The moving leg of a wheel dolly is carried by a slide that telescopes into a cross beam. This part joins slide and leg. Distances run from its inner end, which meets the beam when the dolly is shut.

- Beam: 88.9 mm square outside, 77.7 mm inside. The two should meet face to face.
- Slide: 76.2 mm square tube, entering from the inner end and stopping at 173.9 mm. It lies against the floor and the rear wall, and must never come loose.
- Leg: 88.9 mm wide, welded to the front face from 95 to 183.9 mm. A corner brace takes up to 85 mm of that face inward of the leg.
- An end plate closes the outer end at 183.9 mm.
- Load between slide and leg: 4.6 kNm about the vertical axis, and 10.2 kN along the slide when it is locked.
- Outdoor use; 1,000 a year.

A piece of 88.9 mm square S355 tube with a 5.6 mm wall matches the beam's end, so the two butt squarely. It is sawn to 183.9 mm, which gives the leg its full width and leaves 95 mm for the brace.

The slide has 1.5 mm of play in this tube and can't be welded from inside. I drill four 19 mm holes for plug welds, two in the floor and two in the rear wall, at 30 and 130 mm. Those are the walls the slide touches, so the plugs have no gap to bridge. The slide stops 10 mm short of the outer end, which leaves a land for a fillet all round it before the end plate goes on.

If the two floor plugs alone took the moment, each would carry 4.6 kNm / 0.1 m = 46 kN, or 163 MPa in shear. The rear plugs and the end fillet share it. The joined leg is powder coated.

The model, in FreeCAD:

```python
"""Stub. Its inner end lies at z = 0, with z outward, x to the rear and y up.
The slide is plug-welded through its floor and rear wall, and welded all round at its end before the end plate goes on."""

import FreeCAD as App
import Part
from FreeCAD import Vector

BEAM, BEAM_WALL, BEAM_R, BEAM_L = 88.9, 5.6, 8.4, 1060
LEG_W = 88.9
LEG_PITCH = 1155
WIDTH = LEG_PITCH + LEG_W
STUB_L = WIDTH - BEAM_L
PLUG_WELD = 19
PLUG_WELD_X = (30, 130)


def rounded_bar(width, radius):
    bar = Part.makeBox(width, width, STUB_L, Vector(-width / 2, -width / 2, 0))
    upright = [e for e in bar.Edges if abs(e.tangentAt(e.FirstParameter).z) > 0.99]
    return bar.makeFillet(radius, upright)


def drill(at, direction, d, depth):
    return [Part.makeCylinder(d / 2, depth, at + Vector(0, 0, x), direction) for x in PLUG_WELD_X]


bore = BEAM - 2 * BEAM_WALL
inside = rounded_bar(bore, BEAM_R - BEAM_WALL)

result = rounded_bar(BEAM, BEAM_R).cut(inside)
holes = drill(Vector(BEAM / 2, 0, 0), Vector(-1, 0, 0), PLUG_WELD, 8)
holes += drill(Vector(0, -BEAM / 2, 0), Vector(0, 1, 0), PLUG_WELD, 8)
for hole in holes:
    result = result.cut(hole)

Part.show(result)
```
